We need the piston and rod that work the lock of a robot tool changer. All distances are from the cylinder's front wall.

The bore is 100 mm and the rear cover stands 29 mm back. Locked, the piston's front is 3 mm back, with that 3 mm as spare travel; unlocking takes it 13 mm further. The rod runs forward through a 45 mm seal in a 45.4 mm hole. Locked, it meets a guided cam 21 mm in front of the wall. The cam's M10 screw is tightened from the front, while the piston can be held only from behind.

A 36 mm spring stands in a 10.5 mm deep cover pocket and needs 27 mm of length when unlocked. Magnetic switches 4.5 and 17.5 mm back read a 99 x 89 x 2 mm ring magnet.

Air: 4.5 to 6.5 bar on either side. Life: 300,000 changes, -20 to 60 °C. Quantity: 300 a year.

Travel takes 16 of the cylinder's 29 mm, so the piston is 13 mm thick. It is turned with its rod from one bar of stainless 303.

At 4.5 bar the full face gives 7,854 mm² x 0.45 = 3.5 kN to lock. The ring round the 45 mm rod gives 6,264 x 0.45 = 2.8 kN to unlock, less the spring.

The 99.6 mm rim clears the bore by 0.2 mm a side. A PTFE band in the front groove guides it and an O-ring in the next one seals.

The spring well is 16.5 mm deep and runs on into the rod. With the cover's 10.5 mm it makes the 27 mm that the spring needs.

Hubs 56 mm across take the end stops. They stand 0.5 mm in front of the magnet and 1.5 mm behind the rim, so air can get at the faces. Two 5 mm holes in the back take a pin spanner against the cam screw. A taper leads the rod through its seal.

The part in build123d (millimetres):

```python
"""Piston, with the front of its hub at z = 0 and its rod upward. Locked, the cylinder's front wall is at z = 3.

FLOOR_Z, PISTON_Z and CAM_Z are heights from the front of the changer's body, 18 mm in front of that wall.
"""

from collections import namedtuple
from math import cos, radians, sin, tan
from build123d import *

UP = (0, 0, 1)
DOWN = (0, 0, -1)
BELOW = (Align.CENTER, Align.CENTER, Align.MAX)
Tap = namedtuple("Tap", "d pitch core depth drilled")
Bore = namedtuple("Bore", "d depth")
Groove = namedtuple("Groove", "d top width")


def circle_of(d, angles, z=0):
    return [(d / 2 * cos(radians(a)), d / 2 * sin(radians(a)), z) for a in angles]


PLAY = 0.05
BORE_D = 100
ROD_D = 45
OVERTRAVEL = 3
FLOAT = 0.4  # rod and piston clear the body: the lock's housing guides the cam, a PTFE band the piston
FLOOR_Z, PISTON_T, PISTON_RIM, PISTON_HUB_D = -18, 13, 9, 56
PISTON_Z = FLOOR_Z - OVERTRAVEL
MAGNET_ID = 89
MAGNET_T = 2
MAGNET_STEP = 2.5
BAND_GROOVE = Groove(96.9, -3.5, 2.5)
PISTON_GROOVE = Groove(95.7, -7, 3.3)
SPANNER_HOLES, SPANNER_HOLE = circle_of(70, (0, 180), -MAGNET_STEP - PISTON_RIM), Bore(5, 5)  # hold the piston against the cam screw
PISTON_WELL = Bore(37, 16.5)
CAM_TAP = Tap(10, 1.5, 8.5, 14.5, 17)
CAM_Z = 3


def mouths(points, way=UP):
    return Locations(*[Plane(p, z_dir=way) for p in points])


def counterbore(d, depth):
    Cylinder(d / 2, depth, align=BELOW, mode=Mode.SUBTRACT)


def drill(d, depth):
    add(turned([(0, 0), (d, 0), (d, -depth), (0, -depth - d / 2 * tan(radians(20)))]), mode=Mode.SUBTRACT)


def tap(thread):
    counterbore(thread.d, thread.depth)
    drill(thread.core, thread.drilled)


def turned(profile):
    """A solid of revolution about z, from (diameter, z) corners."""
    with BuildPart() as part:
        with BuildSketch(Plane.XZ):
            Polygon(*[(d / 2, z) for d, z in profile], align=None)
        revolve(axis=Axis.Z)
    return part.part


def groove(size, from_d):
    low = size.top - size.width
    add(turned([(size.d, size.top), (from_d, size.top), (from_d, low), (size.d, low)]), mode=Mode.SUBTRACT)


def piston_outline():
    rim, seat = BORE_D - FLOAT, MAGNET_ID - 2 * PLAY
    top, front, back = CAM_Z - PISTON_Z, MAGNET_T - MAGNET_STEP, -MAGNET_STEP - PISTON_RIM
    return [(ROD_D - 1.6, top), (ROD_D, top - 2), (ROD_D, 0), (PISTON_HUB_D, 0), (PISTON_HUB_D, front), (seat, front), (seat, -MAGNET_STEP),
            (rim, -MAGNET_STEP), (rim, back + 0.4), (rim - 0.4, back), (PISTON_HUB_D, back), (PISTON_HUB_D, -PISTON_T)]


def bar(outline):
    """An outline from top to bottom, closed along the axis."""
    return turned([(0, outline[0][1]), *outline, (0, outline[-1][1])])


with BuildPart() as part:
    add(bar(piston_outline()))
    groove(BAND_GROOVE, BORE_D)
    groove(PISTON_GROOVE, BORE_D)
    with mouths(SPANNER_HOLES, DOWN):
        drill(*SPANNER_HOLE)
    with mouths([(0, 0, CAM_Z - PISTON_Z)]):
        tap(CAM_TAP)
    with mouths([(0, 0, -PISTON_T)], DOWN):
        counterbore(*PISTON_WELL)

result = part.part
```
